The jaw arm carries the scriber of a height gauge, to the left of its slider. Datum: X from the column's middle, Y up from the slider's underside, Z forward from the column's middle plane.

The frame offers a seat at Z = −3.175, from X = −33.7 to −22 and Y = 6 to 30, with a shoulder at X = −22 and room for M4 threads. Below the slider, the base passes at X = −19.

The scriber's shank, 6.35 × 12.7 mm, lies on the jaw at Y = −17, centred on Z = 0. It may also hang under the jaw. Its edge is then 29.7 mm below that lower face and must reach the plate, 57.8 mm below the slider's underside.

A clamping sleeve, 19 mm long and centred at X = −47, leaves 6.5 mm in Z and 13.5 mm in Y for the jaw. The edge, at X = −94, takes 10 N up or down. Both jaw faces must stay parallel and resist wear. Yearly need: 4,000.

To reach the plate, the jaw's lower face must be at Y = −28.1 or lower. The sleeve allows at most 13.5 mm of jaw. A height of 12 mm puts the face at −29, with 0.9 mm to spare.

The arm is one flat L, 6.35 mm thick like the shank, so one sleeve squeezes both. Its upright is 11.7 mm wide, bears on the frame's shoulder and takes two M4 screws 13 mm apart. Its right edge at X = −22 clears the base by 3 mm.

Ten newtons at the edge bend the upright with 10 × 66 = 660 N·mm. That is only about 5.4 MPa beside the corner relief, but the edge moves about 0.006 mm, so stiffness sets the width, not strength.

Stainless 420 hardens against wear and resists rust from hands. Investment casting gives the L with little waste. Sides, back and both jaw faces are then ground, and a 1 mm radius relief in the inner corner lets the wheel run out.

The model, in OpenSCAD:

```openscad
// Jaw arm.

$fn = 96;

FRAME_X = [-22, 25.5];
SHANK_T = 6.35;
ARM_X = [-33.7, FRAME_X[0]];
JAW_X = -59.5;
JAW_Y = -17;
JAW_H = 12;
ARM_TOP = 30;
ARM_SCREWS = [[-28, 11.5], [-28, 24.5]];
ARM_HOLE = 4.5;
ARM_RELIEF = 2;
eps = 0.01;

function size(span) = span[1] - span[0];

module patch(x, y) {
    translate([x[0], y[0]])
        square([size(x), size(y)]);
}

// Feature: bosses or holes, extruded over a span along z.
module rounds(places, d, span) {
    for (p = places)
        translate([p[0], p[1], span[0]])
            cylinder(d = d, h = size(span));
}

module arm_casting() {
    linear_extrude(SHANK_T, center = true)
        difference() {
            union() {
                patch(ARM_X, [JAW_Y - eps, ARM_TOP]);
                patch([JAW_X, ARM_X[1]], [JAW_Y - JAW_H, JAW_Y]);
            }
            translate([ARM_X[0], JAW_Y])  // run-out for the grinding wheel
                circle(d = ARM_RELIEF);
        }
}

difference() {
    arm_casting();
    rounds(ARM_SCREWS, ARM_HOLE, [-SHANK_T / 2 - eps, SHANK_T / 2 + eps]);
}
```
